- A furnace body is lifted at its rear by a pin on each side wall. This part passes the pin's load into the wall.
- Datum: the pin's axis, on the wall's outer face.
- Wall: mild steel, 10 mm thick; its rear edge is 58 mm behind the axis.
- Pin: flange 100 mm across and 15 mm thick, spigot 24.96 mm across and 8 mm long, four M10 × 25 screws on a 76 mm circle at 45°.
- The link pulls with up to 3.3 kN, 120 mm out from the flange's seat.
- Heat and dust; the body is painted.
- Quantity: 120 a year.

The pull acts 120 mm out, so the pin tries to wrench its seat off the wall with 3.3 kN × 0.12 m = 400 N·m. The 10 mm wall alone would take this on a small patch.

I weld on a pad of S235, 15 mm thick. The screws pass through the 15 mm flange and find 10 mm of thread in the pad, so the wall behind stays whole. The 25 mm bore takes the spigot, which carries the cross load, while the screws hold against the wrench.

The pad is 200 mm high. The welds lie 135 mm from the pull; if the whole couple acts upright, those at top and bottom take 2.2 kN each. It is 110 mm wide: 5 mm more than the flange on each side, and 3 mm inside the wall's rear edge. Those 3 mm are too few for a fillet, so the weld runs along the front, top and bottom only; with a 4 mm throat it sees less than 20 MPa, whichever way the couple acts. The rear joint is sealed before painting. Corners have a 10 mm radius, so the weld can run round the two in front. The blank is cut by laser, then drilled and tapped in a jig. The bore is reamed to 25 H7, as a drill alone won't keep the spigot's 0.04 mm of play.

CAD program (OpenSCAD, mm):

```openscad
// Lift pad. The origin is on the pin's axis, in the pad's outer face, 15 mm out from the wall; z points away from the wall, y up.

$fn = 96;

PIN_D = 25;
CHEEK_T = 15;
FLANGE_PCD = 76;
LIFT_PAD = [110, 200];
CORNER_R = 10;
FLANGE_HOLE_D = 10;
eps = 0.01;

module rounded_rect(size, radius) {
    offset(r = radius)
        square([size[0] - 2 * radius, size[1] - 2 * radius], center = true);
}

module drill(diameter, depth) {
    translate([0, 0, -depth - eps])
        cylinder(d = diameter, h = depth + 2 * eps);
}

difference() {
    translate([0, 0, -CHEEK_T])
        linear_extrude(height = CHEEK_T)
            rounded_rect(LIFT_PAD, CORNER_R);

    drill(PIN_D, CHEEK_T);

    // M10 threads; about 2.7 kN on a screw at most, if the flange tips on its edge
    for (angle = [45 : 90 : 315])
        rotate([0, 0, angle])
            translate([FLANGE_PCD / 2, 0, 0])
                drill(FLANGE_HOLE_D, CHEEK_T);
}
```
